A filter tube of bonded glass fibre takes oil mist out of a vacuum pump's exhaust. Gas must go through its wall, not round its ends, so each end needs a seal.

Requirements:
- The tube is 61 mm outside, 44 mm in the bore and 32 mm long.
- It is held between two flat metal faces 38.8 mm apart, one seal at each end. A metal stop fixes that distance.
- A round step of 43.4 mm on each metal face passes through the seal into the tube's bore.
- The bowl's wall round the lower seal is 68 mm across inside, and oil has to drain down past it. Round the upper seal it is 69.6 mm, and clean gas has to rise past that one.
- The pressure difference is up to 0.5 bar, in mineral oil at up to 80 °C.
- The fibre's cut ends are rough.
- The seals are glued to the tube and thrown away with it: 10,000 a year for new filters.

Each end has (38.8 − 32) / 2 = 3.4 mm for its seal. A ring 4 mm thick is squeezed by 0.6 mm, or 15%, which lets it follow a rough fibre end without crushing the tube.

Nitrile rubber stands mineral oil at this temperature. I take it soft, at 40 Shore A, because the whole face is squeezed at once and a harder grade would load the tube more.

The bore of 44 mm matches the tube and clears the 43.4 mm step. The outside is 62 mm, so it still reaches the tube's outer edge if it is glued up to half a millimetre off centre, and it leaves 3 mm to the bowl for the oil at the lower seal and 3.8 mm for the gas at the upper one.

With one thickness and two plain edges, the ring can be cut from strip on a steel-rule die, which suits a part that is thrown away.

The part in OpenSCAD (millimetres):

```openscad
// End seal.

$fn = 96;

TUBE_BORE = 44;
SEAL_D = 62;
SEAL_T = 4;
SEAL_BORE = TUBE_BORE;
bore = SEAL_BORE;
outside = SEAL_D;
height = SEAL_T;

linear_extrude(height)
    difference() {
        circle(d = outside);
        circle(d = bore);
    }
```
